A wire feeder's drive roll carries welding voltage, so an insulating bush separates it from the motor. This piece connects the bush to the motor's shaft.

Positions are along the shaft from the wire's plane, positive away from the motor.
- Shaft: 10 mm diameter, ends at +8, with a flat 0.5 mm deep.
- Feeder wall at −18; it stands still.
- Bush: phenolic laminate, 16 mm bore, from −7 to +7, with a 28 mm flange at the motor's end. It must neither turn nor creep on this piece.
- Torque: 3 N m continuous, 6 N m at peak, both ways.
- The roll comes off for changing from the side away from the motor.
- Copper dust and flakes from the wire.
- Needed: 1,000 a year.

The hub has to carry 6 N m into a soft laminate and still come off the shaft. It is turned from C45 bar in two steps.

The thin step is 14 mm long and has a straight knurl of 0.8 mm pitch, 16.2 mm across its crests and 15.5 mm across its roots. On a smooth step only friction would hold the bush. At a friction of 0.15, 6 N m takes a lasting pressure of about 7 MPa, and laminate slackens under load, so the bush could creep. Pressed into the bush, the knurl bites 0.1 mm deep. The knurling wheel runs out in a groove 1 mm wide at the shoulder, and the step's end has a chamfer of 0.5 mm, so the knurl grips over 12.5 mm. At peak torque the shear on that surface is 6 N m / 8 mm / 628 mm², about 1.2 MPa, which laminate stands.

The thick step is 22 mm across and 9 mm long. Its shoulder stops the bush at −7, and its 6 mm wall holds an M5 set screw on the shaft's flat. With the screw loosened, hub, bush and roll slide off together, away from the motor.

The hub ends at −16, 2 mm from the feeder's wall, so dust does not jam it. At the other end it stops at +7, level with the bush.

The part in FreeCAD (millimetres):

```python
"""Roll hub."""

import math

import FreeCAD as App
import Part
from FreeCAD import Vector

PZ = Vector(0, 0, 1)


def chamfered(corners):
    """The points of an outline whose corners (a, b, chamfer) may be broken."""
    points = []
    for k, (a, b, *size) in enumerate(corners):
        for other in (corners[k - 1], corners[(k + 1) % len(corners)]) if size else ():
            share = size[0] / math.dist((a, b), other[:2])
            points.append((a + (other[0] - a) * share, b + (other[1] - b) * share))
        points += [] if size else [(a, b)]
    return points


def half_section(corners):
    """The face of a turned shape, from (radius, z, chamfer)."""
    points = [Vector(r, 0, z) for r, z in chamfered(corners)]
    return Part.Face(Part.makePolygon(points + points[:1]))


KNURL_R, KNURL_ROOT, KNURLS = 8.1, 7.75, 64  # straight, 0.8 pitch: it bites 0.1 into the bush
ROLL_HUB = [(5, -16, 0.4), (11, -16, 0.5), (11, -7), (7.6, -7), (7.6, -6), (KNURL_R, -6), (KNURL_R, 7, 0.5), (5, 7, 0.4)]  # the knurling wheel runs out in the groove at the shoulder


def knurl_gap():
    """The V of 90 degrees between two crests."""
    deep, low = KNURL_R - KNURL_ROOT + 0.02, -6.5
    corners = [Vector(KNURL_ROOT, 0, low), Vector(KNURL_ROOT + deep, -deep, low), Vector(KNURL_ROOT + deep, deep, low)]
    return Part.Face(Part.makePolygon(corners + corners[:1])).extrude(Vector(0, 0, 14))


hub = half_section(ROLL_HUB).revolve(Vector(0, 0, 0), PZ, 360)

gap = knurl_gap()
hub = hub.cut([gap.rotated(Vector(0, 0, 0), PZ, (k + 0.5) * 360 / KNURLS) for k in range(KNURLS)])

# set screw: M5 thread at its major diameter, through to the bore
set_screw = Part.makeCylinder(5 / 2, 7 + 1, Vector(11 + 1, 0, -11.5), Vector(-1, 0, 0))
hub = hub.cut(set_screw).removeSplitter()

result = hub
Part.show(result)
```
